The operator's lever charges a spring by pushing a crank pin over dead centre. After that the spring must throw the crank without the hand. This sector, fixed on the lever-driven sleeve of 28 mm, does the pushing in both directions.

The pin's end is 14 mm thick and circles at 32 mm about the sleeve's axis. Angles count from straight down through the front, with the switch closed. The pin then rests at 110°; dead centre is at 15°, and the open rest at −83°. Allow 6° of overtravel. To open, the sleeve turns 201° towards lower angles, and back again to close. If a contact sticks, the full opening stroke must still drag the pin to −53°.

The spring resists with up to 31 N·m, about 1 kN at the pin. Against a jammed switch, 250 N at the lever gives up to about 3.5 kN there, close to the end of the closing stroke. Output is 300 a year.

Pushing both ways, yet letting the pin run ahead, means a curved slot whose ends do the work. The longer flight is on opening, from 15° to −83°. That is 98°, and with 6° of overtravel the pin needs 104° of free travel. A hand that stops at dead centre then can't hold the crank back.

The stuck contact fixes where the slot lies. Its opening end must finish at −53° after 201°, so it starts at 148°, and the other end at 44°. The first 38° of an opening stroke are therefore idle. On closing, the second end finishes at 44°, well past dead centre.

The slot is 14.3 mm wide for the 14 mm pin. A band 44 mm wide surrounds it, which leaves 14.85 mm of wall, and runs into a hub of 22 mm radius. The band sweeps 54 mm from the axis; the heads of the spring unit's tie bolts begin at 69 mm. The 28.2 mm bore slips over the sleeve for welding. In 6 mm plate the pin's pressure is 3,500 / (14 × 6) = 42 MPa. The wall round the slot's end sets the band's width (`THROW_LOBE`). The long curved strip outside the slot helps little, so the end works as a hook. A 28 mm band would leave 6.85 mm of wall: 3,500 N × 8.7 mm on a section modulus of 6 × 6.85² / 6 = 47 mm³ gives about 650 MPa, and S355 yields at 355 MPa. The spring's 1 kN alone would give a harmless 185 MPa. With 14.85 mm of wall it is 3,500 N × 10.6 mm on 221 mm³, or 168 MPa. The hook's tight curve raises this 1.54 times at the slot's face, to 259 MPa, and the direct pull adds 29 MPa. That makes about 290 MPa, below yield; a 40 mm band would come to about 345 MPa, with next to no margin. I laser-cut it from S355; it is zinc-plated with its sleeve.

The part in build123d (millimetres):

```python
"""Input sector. The ends of its slot push the crank pin over dead centre, one for each way."""

import math
from build123d import *

def polar(radius, angle, centre=(0, 0)):
    """The (y, z) of a point at that radius and angle."""
    return centre[0] - radius * math.sin(math.radians(angle)), centre[1] - radius * math.cos(math.radians(angle))


SHAFT_SWING = 70
OVERTRAVEL = 6  # the shaft is free to swing this far into its buffers
PLATE_T = 6
THROW = 32
SEAT_ANGLE = 195
OPENING_RUN, CLOSING_RUN = 28, 25  # the crank flies this far past dead centre before it takes the shaft along
DEAD_CENTRE = SHAFT_SWING + CLOSING_RUN  # from closed
THROW_ANGLE, CHARGE = SEAT_ANGLE - 180 + DEAD_CENTRE, DEAD_CENTRE + OPENING_RUN
THROW_SWING = CHARGE + SHAFT_SWING
THROW_SLOT = 14.3
THROW_LOBE = 44  # the wall round the slot's end bears 3.5 kN from the pin, as a hook
WEB_HUB = 22
SLEEVE_D = 28
INPUT_LOST = THROW_SWING - DEAD_CENTRE + OVERTRAVEL  # the crank can fly this far ahead of the hand
INPUT_PLAY = 38  # the idle start of an opening stroke
INPUT_SLOT_END = THROW_ANGLE + INPUT_PLAY


def arc_slot(radius, start, end, width):
    with BuildSketch() as slot:
        SlotArc(Edge.make_three_point_arc(*(polar(radius, a) for a in (start, (start + end) / 2, end))), width)
    return slot.sketch


start = INPUT_SLOT_END - INPUT_LOST
with BuildPart() as sector:
    with BuildSketch(Plane.YZ):
        Circle(WEB_HUB)
        add(arc_slot(THROW, start, INPUT_SLOT_END, THROW_LOBE))
        add(arc_slot(THROW, start, INPUT_SLOT_END, THROW_SLOT), mode=Mode.SUBTRACT)
        Circle(SLEEVE_D / 2 + 0.1, mode=Mode.SUBTRACT)
    extrude(amount=PLATE_T)

result = sector.part
```
